- Job: keeps a long welded box beam square in section when a hanging load twists it.
- The box is 671 mm wide and 708 mm high inside, of 6 and 8 mm steel plate. Seams run along its four inner corners.
- The twist is about 2.3 kN m, from a 3.2 kN load travelling along the beam's front.
- Leads, hoses and an optical fibre run the length of the box. The fibre's bend radius must stay over 200 mm, and a fitter's arm has to reach through.
- The top plate closes the box over the diaphragms, so nobody can weld to it from inside. Two of the diaphragms lie under lifting lugs and take 5 kN each from the top plate, through two 100 mm welds made from outside.
- 140 a year, seven in each beam.

A box resists twist only while its corners stay square, so the diaphragm has to fill the section and still let the leads through.

- **Plate:** 6 mm S355, the same as the thinner beam plates, cut to the full 671 x 708 mm inside.
- **Hole:** 380 mm in the middle. Leads and fibre can pass in a gentle line, and it takes out 5.3 kg. At least 145 mm of plate remains at the sides and 164 mm above and below, so it still works as a frame.
- **Corners:** cut off by 25 mm to clear the long seams.
- **Lift:** 5,000 N over two welds of 100 x 6 mm is about 4 MPa, so the two under the lugs need no thicker plate. All seven are alike.
- **Process:** laser-cut. The edges come out straight enough to act as the jig that sets the beam's plates.

The part in CadQuery (millimetres):

```python
"""Beam diaphragm."""

import cadquery as cq

PAD_T = 20
COLUMN_D = 510
BEAM_H = 720
BEAM_T = 6
BEAM_FACE_T = 8
BEAM_RIB_HOLE = 380
Y_SEAT = -195
BEAM_FACE = Y_SEAT + PAD_T
BEAM_WEB_H, BEAM_ROOM = BEAM_H - 2 * BEAM_T, COLUMN_D - BEAM_T - BEAM_FACE - BEAM_FACE_T

rib = (
    cq.Workplane("XY")
    .box(BEAM_ROOM, BEAM_WEB_H, BEAM_T)
    .edges("|Z")
    .chamfer(25)
    .faces(">Z")
    .workplane(origin=(0, 0, 0))
    .hole(BEAM_RIB_HOLE)
)

result = rib
```
